Housing between roll joint A4 (on X) and bend joint A5 (on Y) of a 210 kg robot's wrist; 1,500 a year. Datum: axes' crossing; +X to tool, +Y left, +Z up.

- A4 reducer output, face x −258: 156 pilot, 4 deep; twelve M10 on 136, from 15° off Z; 8 mm dowel at z −68. Shroud its 180 mm case back to x −304.
- Drive-tube bearings on X: 72 × 19 from x −258; 47 × 9 ending at −53.
- A5 reducer, face y −54: 170 pilot, 10 deep; sixteen M8 on 189, from 11.25° off X.
- Bearing cap, face y 56: 60 pilot, six M6 on 77, from 30°.
- Mitre gears, 75 across, pressed on inside, in oil.
- Buffers Ø32, M4: x −135, z ±49.5, leaning 4° back; 105 kN each in a runaway.
- Gauge notches: (−293, 95, −19), (57, 53, 0).

The hand swings past: ahead, stay within 106 of Y; between x −220 and −105, within 60 of X.

The body must hold two crossed axes true, keep oil in and survive a stop. Its closed, curved shape suits a sand casting; ductile iron gives stiffness and toughness. Only seats are machined.

The neck is 100 mm outside and 67 inside at its thinnest. A runaway puts 105 kN on a buffer, on a lever of 131 mm about A5: 13.8 kN m over 78,400 mm³ is 176 MPa nominal, so this case sizes the neck. The two buffer seats are cast into it.

The A4 screws pass through a 24 mm flange, with their heads outside the neck where a key reaches them. A thin skirt covers the reducer case with 2 mm of air.

The barrel has a radius of 103 and 22 mm walls. A 47 mm hole in its front lets a ram press the mitre gears on, and a sealing cap then closes it. The front tube bearing has 1 mm of free room, so the tube is located at the rear only. Two M16 plugs serve the oil.

The model, in build123d:

```python
"""Wrist body."""

import functools
import math
from collections import namedtuple
from build123d import *

UP = (0, 0, 1)
AHEAD = (1, 0, 0)
BACK = (-1, 0, 0)
LEFT = (0, 1, 0)
RIGHT = (0, -1, 0)
A5_RANGE = (-125, 125)
OVERRUN = 1
LEAD_IN, SHIM, CARRIER_DOWEL = 0.8, 0.5, (8, 16)
PITCH = {3: 0.5, 4: 0.7, 5: 0.8, 6: 1, 8: 1.25, 10: 1.5, 12: 1.75, 16: 2, 20: 2.5}  # ISO 261
CLEARANCE = {3: 3.4, 4: 4.5, 5: 5.5, 6: 6.6, 8: 9, 10: 11, 12: 13.5, 16: 17.5, 20: 21, 24: 25}  # ISO 273
HEADS = {3: (5.5, 2.5), 4: (7, 3), 5: (8.5, 4), 6: (10, 5), 8: (13, 6), 10: (16, 8), 12: (18, 10), 16: (24, 14), 20: (30, 17)}  # ISO 4762: head, key
BEARINGS = {"6001": (12, 28, 8), "3001": (12, 28, 12), "6004": (20, 42, 12), "6902": (15, 28, 7), "6906": (30, 47, 9), "6908": (40, 62, 12), "6301": (12, 37, 12), "6306": (30, 72, 19), "NNF5009": (45, 75, 40)}
Bolts = namedtuple("Bolts", "circle angles size length")
Sun = namedtuple("Sun", "d bore seat start shoulder key")
Reducer = namedtuple("Reducer", "d pilot back flange front out carrier hollow case_bolts out_bolts sun ratio newton_metres kg through tapped", defaults=[False, False])


def evenly(count, first=0.5):
    return tuple(360 * (k + first) / count for k in range(count))


PAST_PINIONS = tuple(a for a in evenly(16, 0) if a not in (45, 315))
R4 = Reducer(226, 180, 14, 27, 80, 87, 156, 60, Bolts(208, PAST_PINIONS, 8, 160), Bolts(136, evenly(12), 10, 40), Sun(56, 42, 50, -35, -17, 10), 48, 1300, 18)
R5 = Reducer(206, 170, 10, 26, 55, 61, 148, 16, Bolts(189, evenly(16), 8, 40), Bolts(120, evenly(12), 10, 30), Sun(34, 16, 28, -26.5, SHIM - 10, 6), 66, 1300, 13.5)
PILOT_LENGTH = 14
CORD = 2.5
CORD_GROOVE = (3.4, 2)
FACE_RINGS = {"Main motor": 149, "A6 motor": 74, "A1": 149, "A2": 274, "A4": 114, "A5": 142, "box": 22, "piston": 30, "port": 22}  # O-rings in joint faces
SHOULDER_SCREWS_Y = 40
A4_X = -345
SPIGOT = 4
SKIRT_X, NECK_X, NECK_FLANGE = -304, A4_X + R4.out, -234
NECK = [(97, SKIRT_X), (97, -256, 60), (86, NECK_FLANGE + 2, 6), (58, NECK_FLANGE + 3, 8), (50, -140, 200), (51, -60)]  # radius, x
A5_Y, BARREL_LEFT, NECK_BEARING_X = -54, 56, -53
BARREL = [(103, A5_Y), (103, 44, 22), (50, BARREL_LEFT - 3), (48, BARREL_LEFT)]
CAP_BOLTS = Bolts(77, evenly(6), 6, 16)
A6_X = 169
NOSE = [(34, 107, 6), (91.5, 143, 10), (91.5, A6_X)]
FLOAT = 1
PRESS_HOLE = (47, 7)
WRIST_BUFFER_D = 32
WRIST_BUFFER_HEIGHT = 14
WRIST_STRIKE = 22
Cut = namedtuple("Cut", "name at outlines depth clear band fit", defaults=[0, 3, None, False])
Holes = namedtuple("Holes", "name at points d depth pitch reamed", defaults=[0, False])
Groove = namedtuple("Groove", "name at points bore d start end")
Ledge = namedtuple("Ledge", "name at d start end")
Track = namedtuple("Track", "name at circles")


def facing(origin, way):
    """The plane at origin that looks along way."""
    way = Vector(way).normalized()
    across = Vector(UP if abs(way.X) > 0.5 else AHEAD)
    return Plane(origin=origin, z_dir=way, x_dir=across - way * across.dot(way))


def polar(r, angle):
    return r * math.cos(math.radians(angle)), r * math.sin(math.radians(angle))


def ring(bolts, centre=(0, 0)):
    return [(centre[0] + x, centre[1] + y) for x, y in (polar(bolts.circle / 2, a) for a in bolts.angles)]


def discs(d, points=((0, 0),)):
    return [[(x, y, d / 2)] for x, y in points]


def grown(circles, by):
    return [(x, y, r + by) for x, y, r in circles]


def wraps(circles):
    """For a band drawn anticlockwise round the circles: each circle with the angles at which the band meets and leaves it."""
    leave = [math.degrees(math.atan2(v - y, u - x) - math.acos((r - s) / math.hypot(u - x, v - y))) for (x, y, r), (u, v, s) in zip(circles, [*circles[1:], circles[0]])]
    return [(*c, leave[k - 1], leave[k - 1] + (leave[k] - leave[k - 1]) % 360) for k, c in enumerate(circles)]


def banded(circles):
    """The sketch inside a band round the circles."""
    with BuildSketch() as sketch:
        if len(circles) == 1:
            with Locations(circles[0][:2]):
                Circle(circles[0][2])
        else:
            arcs = [[Vector(x, y) + Vector(polar(r, a)) for a in (meet, (meet + leave) / 2, leave)] for x, y, r, meet, leave in wraps(circles)]
            with BuildLine():
                for k, arc in enumerate(arcs):
                    Line(arcs[k - 1][2], arc[0])
                    ThreePointArc(*arc)
            make_face()
    return sketch.sketch


def cornered(points):
    """The sketch inside the points; a third number rounds that corner."""
    if sum(p[0] * q[1] - q[0] * p[1] for p, q in zip(points, [*points[1:], points[0]])) < 0:
        points = points[::-1]
    with BuildSketch() as sketch:
        Polygon(*[p[:2] for p in points], align=None)
        for x, y, r in (p for p in points if len(p) > 2):
            fillet(sketch.vertices().sort_by_distance((x, y, 0))[0], r)
    return sketch.sketch


def prism(sketch, start, end, at=Plane.XY, mode=Mode.ADD, taper=0):
    """Extrudes the sketch along the plane's normal."""
    return extrude(sketch.moved(at.offset(start).location), end - start, dir=at.z_dir, taper=taper, mode=mode)


def spin(points, at=Plane.XY, mode=Mode.ADD):
    """Revolves a section of (radius, height) about the plane's normal."""
    return revolve(cornered(points).moved(at.location * Plane.XZ.location), Axis(at.origin, at.z_dir), mode=mode)


def to_axis(points):
    """A profile closed along the axis."""
    return [(0, points[0][1])] * bool(points[0][0]) + list(points) + [(0, points[-1][1])] * bool(points[-1][0])


def sleeve(bore, d, start, end):
    spin([(bore / 2, start), (d / 2, start), (d / 2, end), (bore / 2, end)])


def tapped(name, at, points, size, depth, pitch=0):
    return Holes(name, at, points, size, depth, pitch or PITCH[size])


def drilled_depth(holes):
    return holes.depth + (2 * holes.pitch if holes.pitch else 0.5 * holes.reamed)


def drill_size(holes):
    return round((holes.d - (0.25 if holes.reamed else holes.pitch)) * 20) / 20


@functools.cache
def hole_form(d, depth, drill, drilled):
    """What drill and tap or reamer take out, down to the drill's 118 degree point."""
    with BuildPart() as form:
        spin(to_axis([(d / 2, 1), (d / 2, -depth), *([(drill / 2, -depth), (drill / 2, -drilled)] if drilled > depth else []), (0, -drilled - 0.3 * drill)]))
    return form.part


def cut_form(cut, circles):
    with BuildPart() as form:
        if cut.fit:
            x, y, r = circles[0]
            spin(to_axis([(r + LEAD_IN, cut.clear), (r + LEAD_IN, 0), (r, -LEAD_IN), (r, -cut.depth)]), Plane((x, y, 0)))
        else:
            prism(banded(circles), -cut.depth, cut.clear)
    return form.part.moved(cut.at.location)


def groove_form(groove):
    with BuildPart() as form:
        sleeve(groove.bore, groove.d, -groove.end, -groove.start or 0.5)
    return form.part


def track_form(track):
    wide, deep = CORD_GROOVE
    with BuildPart() as form:
        prism(banded(grown(track.circles, wide / 2)), -deep, 0.5)
        prism(banded(grown(track.circles, -wide / 2)), -deep, 0.5, mode=Mode.SUBTRACT)
    return form.part.moved(track.at.location)


def cord_groove(at, size, points=((0, 0),)):
    """The face groove for the O-ring of this size: 20 % squeeze, 72 % full."""
    mean = size - 2 * CORD_GROOVE[1] + CORD
    return Groove("O-ring groove", at, points, mean - CORD_GROOVE[0], mean + CORD_GROOVE[0], 0, CORD_GROOVE[1])


def machine(*features):
    """Takes the milled and drilled features out of the part being built."""
    forms = [cut_form(f, circles) for f in features if isinstance(f, Cut) for circles in f.outlines]
    forms += [hole_form(f.d, f.depth, drill_size(f), drilled_depth(f)).moved(f.at.location * Pos(*p)) for f in features if isinstance(f, Holes) for p in f.points]
    forms += [groove_form(f).moved(f.at.location * Pos(*p)) for f in features if isinstance(f, Groove) for p in f.points]
    forms += [make_ring(f.d, 2 * f.d, f.end - f.start).moved(f.at.offset(-f.end).location) for f in features if isinstance(f, Ledge)]
    forms += [track_form(f) for f in features if isinstance(f, Track)]
    add(forms, mode=Mode.SUBTRACT)


def tap_lead(bolts):
    return math.ceil(1.5 * PITCH[bolts.size])


def notch(at):
    return Holes("mastering notch", at, [(0, 0)], 6, 0.5)


def carrier_dowel(unit, at):
    return Holes("carrier dowel", at, [polar(unit.out_bolts.circle / 2, 0 if unit.through else 180)], CARRIER_DOWEL[0], CARRIER_DOWEL[1] / 2, reamed=True)


def case_seat(unit, at, band=4):
    """Pilot bore and screw holes for a reducer's case."""
    bolts = unit.case_bolts
    holes = Holes("case screws", at, ring(bolts), CLEARANCE[bolts.size], SHOULDER_SCREWS_Y + 1) if unit.tapped else tapped("case screws", at, ring(bolts), bolts.size, bolts.length - unit.flange + tap_lead(bolts))
    return [Cut("reducer pilot", at, discs(unit.pilot), min(unit.back, PILOT_LENGTH) + 1, 1, band, True), holes]


A4_NOTCH_ANGLE = -11.25  # from the left toward up, between two screws
A4_NOTCH = Plane(origin=(SKIRT_X + 11, 0, 0), x_dir=AHEAD, z_dir=(0, *polar(1, A4_NOTCH_ANGLE))).offset(NECK[0][0])
A5_NOTCH = Plane(origin=(57, BARREL_LEFT - 3, 0), x_dir=BACK, z_dir=LEFT)
ALONG, ACROSS = facing((0, 0, 0), AHEAD), facing((0, 0, 0), LEFT)
NECK_AT, A5_AT, CAP_AT = facing((NECK_X, 0, 0), BACK), facing((0, A5_Y, 0), RIGHT), facing((0, BARREL_LEFT, 0), LEFT)
NOSE_CONE = math.degrees(math.atan2(NOSE[1][0] - NOSE[0][0], NOSE[1][1] - NOSE[0][1]))
NOSE_STOPPED = Rot(0, A5_RANGE[0] - OVERRUN, 0) * Pos(NOSE[1][1], 0, NOSE[1][0]) * Rot(0, 180 - NOSE_CONE, 0)  # on the cone's rim: x runs down its flank, z into it
WRIST_BUFFERS = [Plane(Rot(side, 0, 0) * NOSE_STOPPED * Pos(WRIST_STRIKE, 0, -WRIST_BUFFER_HEIGHT)) for side in (0, 180)]
WRIST_PLUGS, PRESS_AT = [facing((0, BARREL_LEFT - 3, s * 69), LEFT) for s in (1, -1)], facing((BARREL[0][0], 0, 0), AHEAD)
WRIST_WORK = [
    Cut("skirt rim", facing((SKIRT_X, 0, 0), BACK), discs(2 * NECK[0][0] + 4), band=12),
    Cut("skirt floor", NECK_AT.offset(SPIGOT + 2), discs(R4.pilot + 3), 2, 1, 60),
    Cut("carrier pilot", NECK_AT.offset(SPIGOT), discs(R4.carrier), SPIGOT, 1, 46, True),
    cord_groove(NECK_AT, FACE_RINGS["A4"]),
    Cut("rear bearing seat", NECK_AT, discs(BEARINGS["6306"][1]), BEARINGS["6306"][2], 1, 3, True),
    Cut("front bearing seat", facing((NECK_BEARING_X - 11, 0, 0), BACK), discs(BEARINGS["6906"][1]), 11 + FLOAT, 1, 3),
    Cut("A5 face", A5_AT, discs(R5.d + 4), band=26),
    *case_seat(R5, A5_AT, 6),
    Cut("cap face", CAP_AT, discs(100), band=24),
    Cut("cap pilot", CAP_AT, discs(60), 16, 1, 4, True),
    Cut("end cap seal seat", PRESS_AT, discs(PRESS_HOLE[0]), 27, 1),  # a ram presses both mitre gears on through it
    Ledge("carrier screw seats", NECK_AT, R4.out_bolts.circle - HEADS[10][0] - 2, NECK_FLANGE - NECK_X, NECK_FLANGE - NECK_X + 10),
    Holes("carrier screws", NECK_AT, ring(R4.out_bolts), CLEARANCE[10], NECK_FLANGE - NECK_X + 1),
    carrier_dowel(R4, NECK_AT),
    tapped("cap screws", CAP_AT, ring(CAP_BOLTS), 6, 9),
    *[tapped("buffer screw", at, [(0, 0)], 4, 9.5) for at in WRIST_BUFFERS],
    notch(A4_NOTCH),
    notch(A5_NOTCH),
    *[tapped("oil plug", at, [(0, 0)], 16, 24, 1.5) for at in WRIST_PLUGS],
]


@functools.cache
def wrist_skin():
    with BuildPart() as skin:
        spin(to_axis(NECK), ALONG)
        spin(to_axis(BARREL), ACROSS)
        for at in WRIST_PLUGS:
            spin(to_axis([(13, 0), (15, -10)]), at)
        spin(to_axis([(6, 0), (8, -10)]), A5_NOTCH)
        for at in WRIST_BUFFERS:
            spin(to_axis([(WRIST_BUFFER_D / 2 + 1, 0), (WRIST_BUFFER_D / 2 + 6, -10)]), at)
            spin(to_axis([(WRIST_BUFFER_D / 2 + 4, 0, 10), (WRIST_BUFFER_D / 2 + 22, 8)]), at, Mode.SUBTRACT)
    return skin.part


@functools.cache
def wrist_room():
    with BuildPart() as room:
        spin(to_axis([(81, A5_Y - 10), (81, 32, 10), (46, 41), (27, 41), (27, BARREL_LEFT + 10)]), ACROSS)
        spin(to_axis([(44, -100), (33, NECK_BEARING_X + 5)]), ALONG, Mode.SUBTRACT)
        spin(to_axis([(R4.pilot / 2 + 2, SKIRT_X - 10), (R4.pilot / 2 + 2, NECK_X - SPIGOT - 2), (33.5, NECK_X - SPIGOT - 2), (33.5, NECK_BEARING_X - 24), (26, NECK_BEARING_X - 11), (21, NECK_BEARING_X - 11), (21, -30)]), ALONG)
    return room.part


def make_ring(bore, d, width):
    with BuildPart() as part:
        sleeve(bore, d, 0, width)
    return part.part


with BuildPart() as wrist:
    add(wrist_skin())
    add(wrist_room(), mode=Mode.SUBTRACT)
    machine(*WRIST_WORK)

result = wrist.part
```
